A three-phase monitoring relay has a tub-shaped plastic case, open on its right side. This part closes it by hand, without tools, and keeps the contents in place. Coordinates in mm: x from mid-width, y from the face, z from the bottom.

- Opening: ledge at x 10.05, outer side at x 11.25, rim 1.1 thick.
- Windows behind the rim, 7 long and 1.7 wide: y 11.8 at z 22.5 and 67.5, y 81.3 at z 0 and 90. Inside the ledge, ribs at z 24 to 25.5 and 64.5 to 66 reach back to y 8.7.
- Main board: its near face at x 7.6. Pins of 2 mm stand 1.2 out of it at y/z 13/29.5, 52/18, 72/83 and 74/6.5. The board must not lift.
- Rear wall of the case: y 92.5 to 94, but only to 93.6 where the slider runs. Its right edge has a notch for the cover, from x 9.15 outwards and z 6.9 to 27.4.
- Rail slider: body to x 6.5, wing to x 8, y 93.9 to 96.1, below z 27.9. It slides vertically, and the rail pulls it rearwards with up to 80 N, shared by both wings.
- Live solder tails reach x 9.0.
- 60 °C, 50,000 a year.

The cover is a 1.2 mm plate of flame-retardant PC-ABS, moulded with its inner face toward the core, and it fills the opening flush. Four stiff barbs with sloped leads hook 0.5 mm behind the rim; the rim gives way as they pass. The rear two are 6.6 mm long. At that length the front two would start at y 8.5 and strike the ribs, which reach y 8.7, by 0.2 mm, and the cover would not seat. Their front ends are therefore cut back 0.4 mm to y 8.9, which leaves these two 6.2 mm long.

Four hollow bosses, 4.4 mm outside and 2.4 mm inside, reach to the board at x 7.6 and swallow the ends of the pins, so the board can neither lift nor shift. The plate stays 1.05 mm clear of the solder tails.

The slider's wing needs a rail behind it. A lip from y 96.4 overlaps the wing by 1.3 mm and leaves it 0.3 mm of play. Pulled rearwards, that lip would peel the plate's edge off the case, so a web ties it to a 1 mm jaw that reaches 5 mm in along the inside of the rear wall. Jaw and lip clasp the wall between them.

CAD program (CadQuery, mm):

```python
"""Cover. Closes the right side; its jaw and lip clasp the housing's rear wall and the slider's right wing"""

import cadquery as cq

WIDTH, HEIGHT, DEPTH = 22.5, 90, 99
HALF, MID = WIDTH / 2, HEIGHT / 2
NOSE_TOP = 67.5
WALL, SIDE, RIM = 1.5, 1.2, 1.1  # wall all round, side walls, wall beside the cover
INNER = HALF - SIDE
DRAFT, PLAY = 0.5, 0.1
SNAPS = [(11.8, NOSE_TOP), (81.3, HEIGHT)]  # y and z of the cover's upper windows
SNAP_L, SNAP_W, BARB = 7, 1.7, 0.5
SNAP_FRONT = 8.9  # y at which the front barbs start, 0.2 behind the case's ribs
SEAT_Y = 94
RECESS = 35.4
RAIL_LOW = MID - RECESS / 2
LEDGES, LEDGE_W = (0.75, 24.9), 3  # z of foot and ledge
SLIDER_W = 13
WING_T = 2.2
SLIDER_Y = 93.9
LIP_Y = SLIDER_Y + WING_T + 0.3
GUIDE_X, LIP_X = HALF - LEDGE_W, SLIDER_W / 2 + 0.2
JAW_X, JAW_Y, JAW_Z, JAW_T, WEB_X = 5, SEAT_Y - WALL - PLAY, 7, 1, 9.25  # the cover's jaw inside the rear wall, and its web to the lip
RAMP_Y = 86
BLOCK_D, BLOCK_H, FIRST_Y = 20.5, 11.25, 25.5
ROWS = [(FIRST_Y + i * BLOCK_D, NOSE_TOP + i * BLOCK_H) for i in range(2)]
STEP_Y, STEP_Z = 18.3, 8.25
SKIRT_Y = 3.2
BOARD_T = 1.6
BOARD_X = 6
PEGS = [(13, 29.5), (52, 18), (72, 83), (74, 6.5)]
PEG_HOLE = 2.4
BOSS_D = 4.4


def below(points):
    """The mirror image, in the lower half, of a run of (y, z) points."""
    return [(y, HEIGHT - z) for y, z in reversed(points)]


def block(xs, ys, zs):
    return cq.Workplane(origin=(xs[0], ys[0], zs[0])).box(
        xs[1] - xs[0], ys[1] - ys[0], zs[1] - zs[0], centered=False
    )


def drawn(points, to, start):
    """A (y, z) outline drawn along x, shrinking by the draft."""
    return (
        cq.Workplane("YZ", origin=(start, 0, 0))
        .polyline(points)
        .close()
        .extrude(to - start, taper=DRAFT)
    )


NOTCHES = [(y + u + PLAY, z + v) for y, z in ROWS for u, v in
           ((BLOCK_D, 0), (BLOCK_D, STEP_Z + PLAY / 2), (STEP_Y, STEP_Z + PLAY / 2), (STEP_Y, BLOCK_H))]
LIP_BACK = [(LIP_Y + WALL - 1, RAIL_LOW), (LIP_Y + WALL, RAIL_LOW - 1), (LIP_Y + WALL, 0)]  # chamfered to pass the flange


def cover_outline():
    inset = RIM + PLAY
    half = [(WALL + PLAY, NOSE_TOP - inset), (FIRST_Y + SKIRT_Y, NOSE_TOP - inset), (FIRST_Y + SKIRT_Y, NOSE_TOP),
            *NOTCHES[:-1], (NOTCHES[-1][0], HEIGHT - inset)]
    rear = [(SEAT_Y - inset, HEIGHT - inset), (SEAT_Y - inset, RAIL_LOW), *LIP_BACK, (RAMP_Y, 0), (RAMP_Y, inset)]
    return half + rear + below(half)


def cover_web():
    """Ties the cover's jaw to its lip, through a notch in the rear wall"""
    return block((WEB_X, HALF), (JAW_Y - JAW_T, LIP_Y + WALL / 3), (JAW_Z, RAIL_LOW))


cover = cq.Workplane("YZ", origin=(INNER, 0, 0)).polyline(cover_outline()).close().extrude(SIDE)

for y, z in SNAPS:
    tip, end = z - RIM + BARB, INNER - SNAP_W + 0.25
    front, back = max(y - SNAP_L / 2 + 0.2, SNAP_FRONT), y + SNAP_L / 2 - 0.2
    snap = (
        cq.Workplane("XZ", origin=(0, back, 0))  # extrudes toward the face
        .polyline([(INNER, tip), (INNER - 0.4, tip), (end, tip - 1.05), (end, tip - 2.1), (INNER, tip - 2.1)])
        .close()
        .extrude(back - front)
    )
    cover = cover.union(snap).union(snap.mirror("XY", (0, 0, MID)))

for z in LEDGES:
    cover = cover.union(block((GUIDE_X, HALF), (SEAT_Y - 0.3, DEPTH), (z - WALL / 2, z + WALL / 2)))

top = HEIGHT - WALL - 3 * PLAY
lip = drawn([(LIP_Y, 0), (LIP_Y, RAIL_LOW), *LIP_BACK], LIP_X, INNER)
jaw = drawn([(JAW_Y - JAW_T, JAW_Z), (JAW_Y, JAW_Z), (JAW_Y, top), (JAW_Y - JAW_T, top)], JAW_X, INNER)
cover = cover.union(lip).union(jaw).union(cover_web())

# bosses that hold the main board on its posts
bosses = (
    cq.Workplane("YZ", origin=(INNER, 0, 0))
    .pushPoints(PEGS)
    .circle(BOSS_D / 2)
    .circle(PEG_HOLE / 2)
    .extrude(BOARD_X + BOARD_T - INNER)
)

result = cover.union(bosses)
```
